We need a carrier that lets a fitter slide an 8.8 kg battery in and out of a steel box from the rear.

Datum: under the middle of the pack, at the height of the sills it slides on; x forward, z up.

- Pack: 312 long, 90 wide, 160 high. Its long edges have 4 mm radii. Its right side has M5 threads, 8 deep, at x −115, 0 and 115, 16 above its underside.
- Sills: 4 mm steel frames at x −150, −75, 0, 75 and 150. Their openings are 106 wide and 166 high, with 10 mm corner radii. Within y ±33 the sills lie 2 lower.
- Fixing: the rear frame's back face is at x −152, with M5 threads at y ±20, z −12. Its foot reaches down to z −24.
- Door: the opening in the box's rear, through which pack and carrier pass, reaches from y −75 to 48 and from z −20 to 186, with 8 mm corner radii.

Slope and buffer stops together push the pack with up to 150 N along x. The chamber is dry and closed. 100 a year.

The pack must slide over thin steel edges and be held from the rear only. I bend a channel from 2 mm aluminium 5052 sheet, laser-cut. It's 95 wide outside and 28 high. That leaves 91 between its walls, 1 mm of play for the 90 wide pack. At 94 outside there would be none, and a channel bent a few tenths too narrow wouldn't take the pack. It passes the door's left edge by 0.5 mm, and the screws draw the pack against the right wall, 0.5 mm off the middle. With its floor the pack stands 162 high, which leaves 4 mm in the opening. The channel's outer bend radius of 5 mm passes the frames' 10 mm corners, which 4 mm would just touch at this width. Inside, the bends' 3 mm clear the pack's 4 mm edges.

The channel is 284 long, shorter than the pack. Three M5 screws through the right wall, 18 above the underside, hold the pack. At the rear a 60 wide tongue runs on over the last sill, whose lower middle leaves room for the bend, and turns down 18 mm behind the frame, where two M5 screws hold it. At 150 N with a 13 mm lever the tab's bend sees 1,950 / 40 = 49 MPa, well below this sheet's yield.

CAD program (FreeCAD, mm):

```python
"""Battery tray. A sled, screwed to the pack's outer side and by its tab to the rear rib. Its origin lies under the pack's middle."""

import math

import FreeCAD as App
import Part
from FreeCAD import Vector

CLEAR = {3: 3.4, 4: 4.5, 5: 5.5, 6: 6.6, 8: 9, 10: 11, 12: 13.5, 16: 17.5}
HANGER_X = (-170, -470)
RIB_X, RIB_T = [HANGER_X[0] + (HANGER_X[1] - HANGER_X[0]) * k / 4 for k in range(5)], 4
RIB_FACE = RIB_X[-1] - RIB_T / 2
BATTERY, BATTERY_X, BATTERY_SCREWS = (312, 90, 160), -320, [(x, 16) for x in (-115, 0, 115)]
TRAY_T = 2
TRAY_H = 28
TRAY_PLAY, TRAY_BEND = 1, 3  # the pack's play between the walls; the channel's inner radius, whose outside clears the ribs' corners
TRAY_TAB = (60, 18)
TRAY_SCREWS = [(-20, -12), (20, -12)]
X = Vector(1, 0, 0)
Y = Vector(0, 1, 0)
Z = Vector(0, 0, 1)


def outline(points, x_dir, y_dir):
    """A polygon; the third number on a point rounds that corner."""
    places = [x_dir * p[0] + y_dir * p[1] for p in points]
    corners = []
    for k, at in enumerate(places):
        radius = points[k][2]
        if not radius:
            corners.append([at])
            continue
        before = (places[k - 1] - at).normalize()
        after = (places[(k + 1) % len(places)] - at).normalize()
        angle = before.getAngle(after) / 2
        reach = radius / math.tan(angle)
        middle = at + (before + after).normalize() * (radius / math.sin(angle) - radius)
        corners.append([at + before * reach, middle, at + after * reach])
    edges = []
    for k, corner in enumerate(corners):
        edges.append(Part.LineSegment(corners[k - 1][-1], corner[0]).toShape())
        if len(corner) == 3:
            edges.append(Part.Arc(*corner).toShape())
    return Part.Face(Part.Wire(edges))


def shifted(points, by):
    """The open polyline moved to its left, with mitred corners."""
    moved, n = [], len(points)
    for k, p in enumerate(points):
        legs = [(points[i], points[i + 1]) for i in (k - 1, k) if 0 <= i < n - 1]
        normals = [Vector(a[1] - b[1], b[0] - a[0], 0).normalize() for a, b in legs]
        mitre = (normals[0] + normals[-1]) * (by / (1 + normals[0].dot(normals[-1])))
        moved.append((p[0] + mitre.x, p[1] + mitre.y))
    return moved


def folded(points, t, r, x_dir, y_dir):
    """The section of bent sheet: one face runs through the points, the metal lies to their left."""
    turns = [(b[0] - a[0]) * (c[1] - b[1]) > (b[1] - a[1]) * (c[0] - b[0]) for a, b, c in zip(points, points[1:], points[2:])]
    near = [(*p, radius) for p, radius in zip(points, [0, *(r + t if left else r for left in turns), 0])]
    far = [(*p, radius) for p, radius in zip(shifted(points, t), [0, *(r if left else r + t for left in turns), 0])]
    return outline(near + far[::-1], x_dir, y_dir)


def holes(points, d, depth, direction):
    return [Part.makeCylinder(d / 2, depth, point, direction) for point in points]


length, half, rear = BATTERY[0] / 2 - 14, (BATTERY[1] + TRAY_PLAY) / 2 + TRAY_T, RIB_FACE - BATTERY_X

channel = folded([(-half, TRAY_H), (-half, 0), (half, 0), (half, TRAY_H)], TRAY_T, TRAY_BEND, Y, Z)
channel = channel.translated(X * -length).extrude(X * (2 * length))
tab = folded([(rear, -TRAY_TAB[1]), (rear, 0), (0, 0)], TRAY_T, TRAY_T, X, Z)
tab = tab.translated(Y * (-TRAY_TAB[0] / 2)).extrude(Y * TRAY_TAB[0])
tray = channel.fuse(tab).removeSplitter()

screws = holes([Vector(rear, y, z) for y, z in TRAY_SCREWS], CLEAR[5], TRAY_T, -X)
screws += holes([Vector(x, -half, z + TRAY_T) for x, z in BATTERY_SCREWS], CLEAR[5], TRAY_T, Y)
tray = tray.cut(screws).removeSplitter()

result = tray
Part.show(result)
```
